A robot's turret may swing 170° each way and must then be caught softly. I need the loose piece that passes the blow from the turret's pin to the rubber.

Measure heights from the floor of the ring groove it slides in. The groove has a mean radius of 81 mm, is 14 mm wide and 10.5 mm deep. Two rubber buffers lie in it, with 28 mm free between their faces. The turret's flat underside passes at 16.5 mm. Its 12 mm hardened pin hangs down to 11 mm, also at 81 mm radius, and starts from the opposite side of the ring.

A crash at full speed brings about 94 J. The buffer gives 21 mm, so expect a peak near 9 kN. Some water and dust get in. Yearly need: 600.

The piece needs a wide foot between the buffers and a narrow nose in the pin's way. That is a flat profile, so I cut it by laser from 12 mm S355 and zinc plate it.

The foot is 28 mm wide and 10 mm high, so it fills the gap and stays below the groove's edge. The nose rises to 16 mm, 0.5 mm under the turret, which keeps the block in. Pin and nose overlap by 5 mm. With a 13 mm nose the pin meets it at 171°, just past the working range.

Thickness is set by the curve. At 12 mm the straight block clears both groove walls, while at 13 mm its outer corners would jam.

The 9 kN acts 3.5 mm above the nose's root. On a 12 × 13 mm section that bends it to 31,500 / 338 = 93 MPa, well below the steel's 355.

The part in CadQuery (millimetres):

```python
"""Stop block, drawn lying on its side: y is the height above the groove's floor, and z runs through its thickness."""

import cadquery as cq

RUNNING_GAP = 1
FLOAT = 0.5  # left between two faces that must not meet
STOP_1_DEPTH = 10.5  # the groove
STOP_1_STRIKER = 28  # the width of what strikes the buffers
RING_TOP = 200
CHANNEL_FLOOR = 195
STOP_BLOCK_SHEET = 12
STOP_BLOCK_NOSE = 13
STOP_1_FLOOR = CHANNEL_FLOOR - STOP_1_DEPTH
SKIRT_BOTTOM = RING_TOP + RUNNING_GAP


def make_stop_block():
    """Its foot lies between the buffers, and its nose stands in the pin's way; the turret's underside keeps it in the groove."""
    foot, nose, step, top = STOP_1_STRIKER / 2, STOP_BLOCK_NOSE / 2, STOP_1_DEPTH - FLOAT, SKIRT_BOTTOM - FLOAT - STOP_1_FLOOR
    return (
        cq.Workplane("XY")
        .polyline([
            (foot, 0), (foot, step), (nose, step), (nose, top),
            (-nose, top), (-nose, step), (-foot, step), (-foot, 0),
        ])
        .close()
        .extrude(STOP_BLOCK_SHEET)
        .edges("|Z")
        .fillet(1)
    )


result = make_stop_block()
```
